This part grips the ends of an elastic cord, 1.5 mm thick, while a knot is tied. It makes a quarter turn per cycle, 93 a minute at most.

It sits on the end of a 12 mm shaft; the shaft's end face is the datum. A 3 mm cross pin, upright at rest, goes through at 17 mm. A needle lays two strands, parallel to the shaft, into an opening that stands 59° below the horizontal at rest, on the column side. The needle passes 19.4 mm below the axis.

The quarter turn carries the strands under a sprung keeper: two blades 1.52 mm thick, centred at 3.5 and 8.06 mm, hollowed to 10.52 mm radius, with a spring of about 186 N behind them. A fixed wiper blade runs in the second blade's plane at 10.82 mm radius.

A strand may pull with 50 N. Wet plant dust gets in. 300 a year.

A quarter turn per tie means four equal notches, so that the next one always stands ready. They are about 9 mm wide at the rim and 4.7 mm deep, roomy for two 1.5 mm strands.

Two ring grooves, 3 mm wide, let the keeper's blades in with 0.7 mm on each side and 0.2 mm over the middle of the rounded floor. The blades push the strands down between the ribs, so the cord is bent as well as pinched. The wiper shares the second groove and pushes the old end out.

The head is 31 mm across, which leaves 3.9 mm to the needle. Behind it an 18 mm hub takes the cross pin.

Cord slides over these edges at every tie, in the wet, so the material is stainless 420, hardened and polished. Sharp edges on the notches and grooves would cut the cord, so they are rounded to 0.3 mm before hardening; the middle rib, 1.56 mm wide, keeps a flat of nearly 1 mm at the rim. It is turned and grooved, the notches are milled, and the bore is ground after hardening.

The model, in build123d:

```python
"""Cord holder. Z runs along the shaft from its end face; at rest Y points up and X toward the column."""

from math import acos, atan2, cos, degrees, radians, sin
from build123d import *

def polar(radius, angle, about=(0, 0)):
    return Vector(about) + Vector(radius * cos(radians(angle)), radius * sin(radians(angle)))


def heading(way):
    return degrees(atan2(way.Y, way.X))


T1_5 = 1.52
T3 = 3.04
LEAD_IN = 0.5
PINNED_HUB_D = 18
HOLDER_R = 15.5
HOLDER_CORE_R = 10.3
HOLDER_L = 22
HOLDER_PIN = 17
HOLDER_FLANGE, HOLDER_GROOVE = 2, 3
CORD_ROUND = 0.3  # on all edges of notches and grooves, which would cut the cord if sharp
NOTCHES, NOTCH_REST, NOTCH_HALF, NOTCH_R = 4, -59, 17, 11.3  # a quarter turn on, the trailing wall has drawn the strands under the keeper
KEEPER_PITCH = T1_5 + T3
HOLDER_W = 2 * HOLDER_FLANGE + KEEPER_PITCH + HOLDER_GROOVE
HOLDER_GROOVES = [HOLDER_FLANGE + HOLDER_GROOVE / 2 + k * KEEPER_PITCH for k in range(2)]
UP = (0, 0, 1)
DOWN = (0, 0, -1)
REAR = (0, 1, 0)
CUT, STANDING, MIDDLE = Mode.SUBTRACT, (Align.CENTER, Align.CENTER, Align.MIN), [(0, 0)]


def at_z(z, p):
    return Vector(Vector(p).X, Vector(p).Y, z)


def seat(point, way):
    """The piece's Z points that way."""
    return Plane(Vector(point), z_dir=way).location


def outline(corners):
    """A polygon; a third number rounds that corner."""
    corners = [tuple(c) for c in corners]
    with BuildSketch() as sketch:
        Polygon(*[c[:2] for c in corners], align=None)
        for c in corners:
            if len(c) > 2 and c[2]:
                fillet(sketch.vertices().sort_by_distance((*c[:2], 0))[0], c[2])
    return sketch.sketch


def belted(*circles):
    """The outline that a belt takes round circles (centre, radius), given anticlockwise."""
    circles = [(Vector(c), r) for c, r in circles]
    pairs = list(zip(circles, circles[1:] + circles[:1]))
    normals = [heading(b - a) - degrees(acos((ra - rb) / (b - a).length)) for (a, ra), (b, rb) in pairs]
    with BuildSketch() as sketch:
        with BuildLine():
            for k, ((a, ra), (b, rb)) in enumerate(pairs):
                before, after = normals[k - 1], normals[k]
                ThreePointArc(polar(ra, before, a), polar(ra, before + (after - before) % 360 / 2, a), polar(ra, after, a))
                Line(polar(ra, after, a), polar(rb, after, b))
        make_face()
    return sketch.sketch


def slot(a, b, width):
    return belted((a, width / 2), (b, width / 2))


def slab(sketch, z0, z1, mode=Mode.ADD, plane=Plane.XY):
    return extrude(plane.offset(z0) * sketch, z1 - z0, dir=plane.z_dir, mode=mode)


def turned(profile, mode=Mode.ADD):
    """Revolves (radius, z) corners about Z."""
    revolve(Plane.XZ * outline(profile), Axis.Z, mode=mode)


def stepped(z0, *steps, lead=0.5):
    """A shaft from z0 through steps (diameter, end), with a lead-in at both ends."""
    profile, z = [], z0
    for d, end in steps:
        profile += [(d / 2, z), (d / 2, end)]
        z = end
    first, last = profile[0][0], profile[-1][0]
    turned([(0, z0), (first - lead, z0), (first, z0 + lead), *profile[1:-1], (last, z - lead), (last - lead, z), (0, z)])


def peg(d, length, points, way, mode=Mode.ADD):
    with Locations(*[seat(p, way) for p in points]):
        Cylinder(d / 2, length, align=STANDING, mode=mode)


def drill(d, depth, points, way):
    peg(d, depth, points, way, CUT)


def bore(d, z0, z1, places=MIDDLE):
    drill(d, z1 - z0, [at_z(z0, p) for p in places], UP)


def lead_in(d, point, way):
    with Locations(seat(point, way)):
        Cone(d / 2 + LEAD_IN, d / 2 - LEAD_IN, 2 * LEAD_IN, align=STANDING, mode=CUT)


def fitted_bore(d, z0, z1, place=(0, 0)):
    bore(d, z0, z1, [place])
    lead_in(d, at_z(z0, place), UP)
    lead_in(d, at_z(z1, place), DOWN)


def holder_notch(k):
    middle = NOTCH_REST + 360 * k / NOTCHES
    mouth, floor = ([polar(r, middle + side * NOTCH_HALF) for side in (-1, 1)] for r in (HOLDER_R + 2, NOTCH_R))
    return outline([*mouth, *[(p.X, p.Y, 1.7) for p in floor[::-1]]])


floor = HOLDER_CORE_R + HOLDER_GROOVE / 2
with BuildPart() as piece:
    peg(2 * HOLDER_R, HOLDER_W, MIDDLE, UP)
    stepped(0, (PINNED_HUB_D, HOLDER_L))
    fillet(piece.edges().filter_by(GeomType.CIRCLE).filter_by_position(Axis.Z, HOLDER_W - 0.1, HOLDER_W + 0.1).sort_by(SortBy.RADIUS)[0], 0.8)
    for z in HOLDER_GROOVES:
        revolve(Plane.XZ * slot((floor, z), (HOLDER_R + 1, z), HOLDER_GROOVE), Axis.Z, mode=CUT)
    for k in range(NOTCHES):
        slab(holder_notch(k), 0, HOLDER_W, CUT)
    fitted_bore(12, 0, HOLDER_L)
    drill(3, PINNED_HUB_D, [(0, -PINNED_HUB_D / 2, HOLDER_PIN)], REAR)
    # Picked near the rim; from there the rounds run on along the floors of the notches
    fillet([e for e in piece.edges() if at_z(0, e.center()).length > (HOLDER_CORE_R + HOLDER_R) / 2], CORD_ROUND)

result = piece.part
```
